In a robot's wheel hub a steel shaft runs inside a turning tube, and this piece holds the shaft's outer bearing and seal so that all of them come out together; eight a year, in grit. From the bearing's inboard face, in mm: the tube has a 52 bore with a shoulder just behind that face, and ends at 21 with four M3 threads on a 58 circle. The bearing is 25 × 47 × 12, and its outer ring turns against the load; the seal is 30 × 47 × 7. A pulley with a 65 bore sits against the tube's end and has to be centred, and from 23.5 outward a hub of 45 diameter turns inside. The bearing alone holds the shaft endways, against up to 450 N.

The piece has to fit between a 47 mm bearing and a 52 mm bore, which leaves a wall of 2.5 mm. So I turn it from 7075-T6.

The bearing's seat is 46.98 mm, a press fit, because the outer ring turns against the load and would creep in a loose one. A rib 1 mm thick stops the bearing outboard, and the tube's shoulder stops it inboard. At 450 N the rib's shear is 450 / (π × 47 × 1) = 3 MPa. Beyond the rib the same diameter takes the seal, and runs on to the end, which leaves 1 mm round the 45 mm hub.

An O-ring groove near the flange seals the carrier in the tube, with 1.7 mm of wall under it. The flange is 5 mm thick and 64.96 mm across, so it also centres the pulley. Four 3.4 mm holes in it take the M3 screws; once they are out, the carrier, bearing, seal and shaft can be drawn together.

The part in build123d (millimetres):

```python
"""Shaft carrier."""

import math
from build123d import *

FIT = 0.02
BEARINGS = {6912: (60, 85, 13), 6905: (25, 42, 9), 6005: (25, 47, 12), 6808: (40, 52, 7), 7203: (17, 40, 12), 6812: (60, 78, 10), 6802: (15, 24, 5), 10008: (100, 116, 8)}
OUTER_PRESSED = (6905, 6005, 6812)
SEAT_FIT = 0.01
SEAT = {number: outside / 2 + (-SEAT_FIT if number in OUTER_PRESSED else SEAT_FIT) for number, (_, outside, _) in BEARINGS.items()}
PILOT_D = 65
CARRIER_R = 26
CARRIER_FLANGE = (21, 26)
CARRIER_SCREWS = (58, 4)
CARRIER_GROOVE = (25.2, 16, 17.4)
CARRIER = [(SEAT[6005], 0, 0.4), (CARRIER_R - FIT, 0, 0.5), (CARRIER_R - FIT, CARRIER_FLANGE[0]), (PILOT_D / 2 - FIT, CARRIER_FLANGE[0]), (PILOT_D / 2 - FIT, CARRIER_FLANGE[1], 0.5),
           (SEAT[6005], CARRIER_FLANGE[1], 0.5), (SEAT[6005], 13), (20.5, 13), (20.5, 12), (SEAT[6005], 12)]  # the outer seat takes a 30 x 47 seal
CLEAR = {2: 2.4, 2.5: 2.9, 3: 3.4, 4: 4.5, 5: 5.5, 6: 6.6, 8: 9}


def polar(radius, angle):
    return radius * math.cos(math.radians(angle)), radius * math.sin(math.radians(angle))


def circle_of(pcd, count, start=0, centre=(0, 0)):
    return [tuple(c + p for c, p in zip(centre, polar(pcd / 2, start + k * 360 / count))) for k in range(count)]


def chamfered(profile):
    """The corners of a turned profile, with its chamfers cut."""
    corners = []
    for k, (r, z, *size) in enumerate(profile):
        for other in (profile[k - 1], profile[(k + 1) % len(profile)]) if size else ():
            share = size[0] / math.dist((r, z), other[:2])
            corners.append((r + (other[0] - r) * share, z + (other[1] - z) * share))
        if not size:
            corners.append((r, z))
    return corners


def half_section(profile):
    return Face(Wire.make_polygon([(r, 0, z) for r, z in chamfered(profile)]))


def groove_section(floor, start, end):
    return half_section([(floor, start), (2 * floor, start), (2 * floor, end), (floor, end)])


class Drilled(BasePartObject):
    """A hole of this (radius, depth) profile, cut down from each active location."""

    def __init__(self, *steps):
        profile = [(0, 0), *((r, -depth) for r, depth in steps)]
        super().__init__(Solid.revolve(half_section(profile), 360, Axis.Z), mode=Mode.SUBTRACT)


def plain_hole(d, depth):
    Drilled((d / 2, 0), (d / 2, depth), (0, depth))


with BuildPart() as carrier:
    revolve(half_section(CARRIER), Axis.Z)
    revolve(groove_section(*CARRIER_GROOVE), Axis.Z, mode=Mode.SUBTRACT)
    with Locations(*[(x, y, CARRIER_FLANGE[1]) for x, y in circle_of(*CARRIER_SCREWS)]):
        plain_hole(CLEAR[3], CARRIER_FLANGE[1] - CARRIER_FLANGE[0])

result = carrier.part
```
